A 12 kV fuse link breaks a fault by melting three perforated silver strips in quartz sand, inside a barrel of 39 mm bore. Design the support they are wound on.

- Its ends sit in two copper cups, 23.6 mm inside, 26 mm outside and 14 mm deep, with 1.2 mm inside corner radii. The cup floors are 276 mm apart.
- The strips are 2.4 × 0.1 mm, evenly spaced, and end on the outsides of the cups. Each needs 600 to 650 mm between cups, to spread an arc of 17 kV.
- Arcs start at holes 14.9 mm apart along each strip. Sand must surround every hole, with at least 5 mm between strip and barrel.
- Steel and wire parts up to 11.1 mm across lie along the axis, in sand.
- The strips melt at 960 °C. The support must insulate and give off no gas.
- 30,000 a year.

Arcs burn beside this part, which must still insulate afterwards. A plastic would char and give off gas, so I use porcelain.

Hub, ribs and bore form one constant section, which can be extruded. The grooves are cut before firing. Fired sizes stray, so the ends and the 23.3 mm cup seats are ground, leaving 0.15 mm a side for ceramic cement.

The groove floors lie at 13 mm radius, level with the cups, so the strips run onto them without a step. Between ribs the strips lie straight. With a 35 mm lead, one turn then takes 88.0 mm of strip, and 248/35 × 88.0 = 624 mm between cups.

Six ribs divide each turn into 14.66 mm spans. Holes 14.9 mm apart outrun these by at least 0.2 mm a span: 21 spans from the middle they are over 4 mm off, with their centres less than 1 mm from a rib, which leaves too little room for sand. The strips must be punched at 14.66 mm instead; then every hole can sit midway between two ribs. The 20 mm hub leaves at least 2 mm for sand under the strip. A sloping strip covers 4.3 mm along a rib; the 5 mm grooves take that.

The 11.8 mm bore clears the axial parts by 0.35 mm a side.

The model, in FreeCAD:

```python
"""Star core. stock: what is left on collar seats and ends for grinding."""

import math
import FreeCAD as App
import Part
from FreeCAD import Vector

edge = 0.8
collar_t = 1.2
collar_l = 14
cement_gap = 0.15
core_l, core_r, hub_r, core_bore = 276, 14, 10, 11.8
ribs, rib_t, notch_w = 6, 4, 5
strips = 3
wind_r, lead, half_spans = 13, 35, 22  # radius of the groove floors, rise per turn, and each strip's grooves from the middle to either end
spigot_r, spigot_z = wind_r - collar_t - cement_gap, core_l / 2 - collar_l - edge
rib_angle = 360 / ribs
axis = Vector(0, 0, 1)


def half_section(*corners):
    """A face to revolve about z, through corners (r, z)."""
    points = [Vector(r, 0, z) for r, z in corners]
    return Part.Face(Part.makePolygon(points + points[:1]))


def on_helix(angle):
    """The place that a strip reaches after this angle from the middle of the core."""
    return App.Placement(Vector(0, 0, lead * angle / 360), App.Rotation(axis, angle))


def star_outline():
    """The outline of hub and ribs, with a fillet at the foot of each rib."""
    half_t = rib_t / 2
    fillet_y = half_t + edge
    fillet_x = math.sqrt((hub_r + edge) ** 2 - fillet_y ** 2)
    foot = math.atan2(fillet_y, fillet_x)
    middle = 3 * math.pi / 4 - foot / 2
    tip_x = math.sqrt(core_r ** 2 - half_t ** 2)

    # Both sides of a rib along x, from the hub outwards
    low, high = [[Vector(hub_r * math.cos(foot), side * hub_r * math.sin(foot), 0),
                  Vector(fillet_x + edge * math.cos(middle), side * (fillet_y - edge * math.sin(middle)), 0),
                  Vector(fillet_x, side * half_t, 0),
                  Vector(tip_x, side * half_t, 0)] for side in (-1, 1)]
    half_gap = math.radians(rib_angle / 2)
    next_foot = 2 * half_gap - foot
    rib = [
        Part.Arc(low[0], low[1], low[2]),
        Part.LineSegment(low[2], low[3]),
        Part.Arc(low[3], Vector(core_r, 0, 0), high[3]),
        Part.LineSegment(high[3], high[2]),
        Part.Arc(high[2], high[1], high[0]),
        Part.Arc(high[0], Vector(hub_r * math.cos(half_gap), hub_r * math.sin(half_gap), 0),
                 Vector(hub_r * math.cos(next_foot), hub_r * math.sin(next_foot), 0)),
    ]
    return Part.Wire([curve.toShape().rotated(Vector(), axis, (k + 0.5) * rib_angle)
                      for k in range(ribs) for curve in rib])


stock = 0

end, seat, notch_r = core_l / 2 + stock, spigot_r + stock, 2 * core_r - wind_r
notch = half_section((wind_r, -notch_w / 2), (notch_r, -notch_w / 2), (notch_r, notch_w / 2),
                     (wind_r, notch_w / 2)).revolve(Vector(), axis, rib_angle)

core = Part.Face(star_outline()).extrude(Vector(0, 0, 2 * end)).translated(Vector(0, 0, -end))
core = core.cut(Part.makeCylinder(core_bore / 2, 2 * end + 2, Vector(0, 0, -end - 1)))

# Grooves in the ribs, on a helix with a start for each strip
notches = []
for strip in range(strips):
    start = App.Placement(Vector(0, 0, lead / ribs / 2), App.Rotation(axis, strip * 360 / strips))
    for k in range(-half_spans, half_spans):
        notches.append(notch.transformed((start * on_helix(k * rib_angle)).toMatrix()))
core = core.cut(notches)

# Collar seats
for way in (1, -1):
    core = core.cut(half_section((notch_r, way * spigot_z), (notch_r, way * end), (spigot_r - edge, way * end),
                                 (seat, way * (core_l / 2 - edge)), (seat, way * spigot_z))
                    .revolve(Vector(), axis, 360))

result = core
Part.show(result)
```
